A hand-posed toy robot needs a rear wall that ties torso, thighs and shoulders together. From the middle of the lowest torso screw pair, M4 tie screws come through at 10 mm either side at heights 0, 30 and 60 mm, and through the thighs at 20 mm either side, 30 mm below; side brackets are screwed on at ±10 mm, height 20, and the missile bracket on the centreline at height 69. Each shoulder bracket bears on a face 25 mm from the centreline that looks outward, by one M4 screw at height 60, 6.2 mm behind the plane where the thighs touch, and passes on 0.14 N m about the front-to-back axis; the hips pull or push with 46 N in all, the loose piece must fit a 125 mm tray, and 20,000 are made a year.

The shoulder screws run sideways and all the others front to back, so the sheet needs faces in two directions. One piece of 0.76 mm DC01 steel gives both: a flat plate with a flange folded back at each upper side, 50 mm over the flanges. A progressive die pierces, trims, folds and parts it.

Each flange is 19.5 mm long with two holes, at heights 60 and 70. The lower one takes the shoulder bracket.

Two legs, 10 mm wide, run down to the thigh screws and end 5 mm below them. The piece is then 109.8 mm long and fits the tray.

Beside the two thigh screws the legs keep 2 × 5.7 mm, and the hips' force gives 46 / (11.4 × 0.76) = 5.3 MPa. It loads the plate more where the legs join the 24 mm waist: each leg's 23 N acts 8 mm outside the waist and bends a section 10 mm high, with 23 × 8 / (0.76 × 10² / 6) = 14.5 MPa. DC01 yields at 140 MPa or more, so both hold. The thin legs would bend in a tumbler, so the burr is brushed off before painting.

The part in CadQuery (millimetres):

```python
"""Back plate. x runs up from the middle of the lowest torso screw pair, y across, and z to the rear from the plane where the thighs touch."""

import cadquery as cq

PITCH = 10
SHEET = 0.76  # 22 gauge strip
BEND_R = 0.5
HOLE = 4.3  # clearance for M4 (ISO 273, fine series)
REACH = 5.4  # from a hole to the inside of the next wall
FLANGE_EDGE = 4.6  # from a flange's holes to its free edge
GIRDER_END = 4.75  # from a flange's last hole to its end
CORNER_R = 2.5
BACK_W, BACK_FLANGE_HOLES = 50, 2  # the back plate over the two flanges that carry the shoulders
THIGH_Z = 75
HIP_Z = 105
CHEST_Z = 175
COLLAR_Z = 185
BELT_Z = HIP_Z + PITCH  # the torso's lowest row of holes
LEG_X = 20
POD_Z = 184
RIGHT, LEFT = -1, 1
TORSO_HOLES = [(x * PITCH, y * PITCH) for y in range(7) for x in range(-2, 3) if abs(x) < 2 or y == 6]
BACK_EDGE = [(-19, 15, 1.5), (-35, 15, 4), (-35, 25, 4), (-16, 25, 4), (-9, 12, 1.5), (-5, 12, 1), (-5, 15, 1.5), (CHEST_Z - GIRDER_END - BELT_Z, 23, 0)]
BACK_FLANGE_AT = (CHEST_Z + COLLAR_Z) / 2 - BELT_Z
BACK_HOLES = [(y, x) for x, y in TORSO_HOLES] + [(POD_Z - BELT_Z, 0)] + [(z - BELT_Z, side * x) for side in (RIGHT, LEFT) for x, z in ((PITCH, COLLAR_Z), (2 * PITCH, COLLAR_Z), (LEG_X, THIGH_Z + PITCH))]


def make_plate(corners, holes):
    """A plate through corners (x, y, radius)."""
    plate = (
        cq.Workplane("XY")
        .polyline([(x, y) for x, y, _ in corners])
        .close()
        .pushPoints(holes)
        .circle(HOLE / 2)
        .extrude(SHEET)
    )
    for x, y, radius in corners:
        if radius:
            corner = cq.selectors.NearestToPointSelector((x, y, SHEET / 2))
            plate = plate.edges("|Z").edges(corner).fillet(radius)
    return plate


def row(count):
    return [(k - (count - 1) / 2) * PITCH for k in range(count)]


def girder_length(count):
    return (count - 1) * PITCH + 2 * GIRDER_END


def bend(root, width):
    """A quarter bend that starts at y = root."""
    axis_z = SHEET + BEND_R
    return (
        cq.Workplane("XZ", origin=(BACK_FLANGE_AT, root, 0))
        .rect(width, SHEET, centered=(True, False))
        .revolve(90, (0, axis_z), (1, axis_z))
    )


def flange(root, count):
    """A flange with its holes, from the end of the bend."""
    outside = BEND_R + SHEET
    return (
        cq.Workplane("XZ", origin=(BACK_FLANGE_AT, root + outside, outside))
        .rect(girder_length(count), REACH - BEND_R + FLANGE_EDGE, centered=(True, False))
        .pushPoints([(x, REACH - BEND_R) for x in row(count)])
        .circle(HOLE / 2)
        .extrude(SHEET)
        .edges("|Y")
        .edges(">Z")
        .fillet(CORNER_R)
    )


root, length = BACK_W / 2 - SHEET - BEND_R, girder_length(BACK_FLANGE_HOLES)
low, top = BACK_FLANGE_AT - length / 2, BACK_FLANGE_AT + length / 2
edge = BACK_EDGE + [(low, root, 0), (top, root, 0)]

shoulder = bend(root, length).union(flange(root, BACK_FLANGE_HOLES))
back = (
    make_plate([(x, -y, radius) for x, y, radius in edge] + edge[::-1], BACK_HOLES)
    .union(shoulder)
    .union(shoulder.mirror("XZ"))
)

result = back
```
